Outer half of the right rear upright of a sweeper. It stiffens a plate that carries the hopper's lift pivot, and closes the body's side above the wheel.

- Datum: floor, machine's centre plane, and the plate's front edge.
- Plate: 8 thick, outer face 492 from the centre, 265 deep at the deck.
- Deck: top 410 up, side edge 556 out, ending 265 back. The body's side lies at 560.
- Band: 4 thick, round the deck's side edge and flush with the body's side, from 305 to 410 up. It ends 8 back, and the skin must start behind it.
- Pivot: 115 back, 1,275 up. Its pin has an 8 thick flange on the plate's outer face. With the upright in place, it must draw 46 outward and then leave to the rear.
- Wheel: 360 diameter, axle 140 back and 180 up. It comes off sideways.
- Load: the pivot pulls up with as much as 17 kN, while the lift cylinder pushes 32 inboard of the plate's middle.
- People touch its edges.
- 60 a year.

The offset between pivot and cylinder bends the plate sideways with about 0.5 kN m, and a flat 8 mm plate is weak that way. One L-shaped sheet turns it into a channel. Its front flange runs from the plate out to the body's side, and its side skin stands 70 mm from the plate, middle to middle. That raises the sideways stiffness more than a hundredfold.

I leave the rear open. Between plate and skin there are 64 mm clear, and the pivot needs 8 + 46 = 54 to come out.

It is laser-cut from 4 mm S235 and bent once. The skin laps over the deck's edge for welding. It reaches 345 mm back at the foot, and its top, at 1,320 to 1,345 mm, covers the pivot. An arch of 205 mm radius about the axle clears the tyre by 25 mm. The cut edges are broken by 0.3 mm, at the bench, as the piece is too large to tumble.

The part in CadQuery (millimetres):

```python
"""Right upright.

The origin lies on the floor, in the machine's centre plane, 1205 ahead of the plate's front edge.
x is the machine's left, y its rear, z up; so the part stands at negative x.
"""

import cadquery as cq

HALF = 560
DECK_Z = 410
EDGE_BREAK = 0.3  # broken at the bench, on cut edges that a hand meets, where a plate is too large to tumble
UPRIGHT_X, UPRIGHT_Y, UPRIGHT_T, PLATE_T, ARCH_R = 484, 1205, 4, 8, 205
UPRIGHT_TOP = 1320
UPRIGHT_OUTLINE = [(1200, DECK_Z), (1215, DECK_Z), (1215, 310), (1550, 310, 5), (1550, 560, 900), (1420, 1348, 25), (1220, UPRIGHT_TOP), (1200, UPRIGHT_TOP)]
REAR_R = 180
WHEELBASE = 1345

FLANGE_X = -(UPRIGHT_X + PLATE_T)  # free edge of the front flange
BEND_R = 2 * UPRIGHT_T  # outer radius of the bend


def folded():
    """Sheet bent to an angle, with its flange at the front."""
    return (
        cq.Workplane("XY", origin=(0, 0, 300))
        .moveTo(FLANGE_X, UPRIGHT_Y)
        .lineTo(-HALF + BEND_R, UPRIGHT_Y)
        .tangentArcPoint((-HALF, UPRIGHT_Y + BEND_R), relative=False)
        .lineTo(-HALF, 1560)
        .lineTo(-HALF + UPRIGHT_T, 1560)
        .lineTo(-HALF + UPRIGHT_T, UPRIGHT_Y + BEND_R)
        .tangentArcPoint((-HALF + BEND_R, UPRIGHT_Y + UPRIGHT_T), relative=False)
        .lineTo(FLANGE_X, UPRIGHT_Y + UPRIGHT_T)
        .close()
        .extrude(1060)
    )


def slab(corners, thickness):
    """Extrudes an outline through corners (y, z), or (y, z, radius) where they are rounded."""
    body = cq.Workplane("YZ").polyline([c[:2] for c in corners]).close().extrude(-thickness)
    for y, z, radius in [c for c in corners if len(c) > 2]:
        corner = cq.selectors.NearestToPointSelector((-thickness / 2, y, z))
        body = body.edges("|X").edges(corner).fillet(radius)
    return body


def is_cut_edge(edge):
    """True for the edges of both sheet faces, but not for those across the thickness or along the bend."""
    across = abs(edge.Length() - UPRIGHT_T) < 0.01
    along_bend = abs(edge.Length() - (UPRIGHT_TOP - DECK_Z)) < 0.01 and edge.Center().x < FLANGE_X - 1
    return not across and not along_bend


def upright():
    arch = cq.Workplane("YZ").center(WHEELBASE, REAR_R).circle(ARCH_R).extrude(-600)
    return folded().intersect(slab(UPRIGHT_OUTLINE, 600)).cut(arch)


result = upright().edges().filter(is_cut_edge).chamfer(EDGE_BREAK)
```
